Spray must be kept off the seal of a bicycle's crank bearing. This soft ring does that. It is fixed to an aluminium shield that turns with the spindle.

Datum: the bearing's outer face, z = 0, outboard positive. The bearing is 42 mm across and its outer race stands still. The shield's rim is 38 mm across, from z = 0.2 to 0.6. From there its back slopes up to z = 1.2 at 33 mm diameter, where a shoulder rises to z = 2.

On one side of the bicycle a lockring stands behind: its face is at z = 2.5 at 33.6 mm diameter, comes forward to z = 2 at 39 mm and stays there. Do not touch it.

The ring should add no drag. It sees sun, ozone, road salt, grit and bearing grease for years. 40,000 a year.

No drag means no contact, so the lip works as a flinger: it runs 0.4 mm clear of the bearing and reaches 41.5 mm diameter, which covers the seal and almost all of the outer race.

Chloroprene suits the surroundings. Nitrile would stand the grease but crack in ozone; EPDM would stand the weather but swell in the grease.

I mould it directly onto the shield. It fills the back from the shoulder at 33 mm outwards, 0.8 mm thick at the root and flush with the shoulder's top, so it has a sloping face and a step to bond to. It also laps 0.2 mm down the shield's rim. None of these faces is undercut, so only the bond keeps the ring from lifting off outboard: the shield is degreased and coated there with a rubber-to-metal bonding agent before moulding. Only the last 1.75 mm stands free, thinning from 1.1 to 0.7 mm, so it keeps its shape but gives way to a stone.

Its back slopes from z = 2 down to 1.1, which leaves about 0.5 mm to the lockring. The mould parts behind the rim, away from the face toward the bearing.

The model, in CadQuery:

```python
"""Shield lip. It runs just clear of the bearing, and sheds spray from the bearing's own seal."""

import cadquery as cq

SHIELD_D = 38
SHIELD_T = 2
SHIELD_EDGE = 0.6
LIP_D, LIP_Z, LIP_EDGE, LIP_T = 41.5, 0.4, 0.7, 0.8
COLLAR_D = 33


def turned(*section):
    """A section of (radius, z) points, revolved."""
    return cq.Workplane("XZ").polyline(section).close().revolve(360, (0, 0, 0), (0, 1, 0))


SHIELD_BACK = [(SHIELD_D / 2, SHIELD_EDGE), (COLLAR_D / 2, SHIELD_T - LIP_T), (COLLAR_D / 2, SHIELD_T)]

rim = LIP_D / 2

result = turned((SHIELD_D / 2, LIP_Z), *SHIELD_BACK, (rim, LIP_Z + LIP_EDGE), (rim, LIP_Z))
```
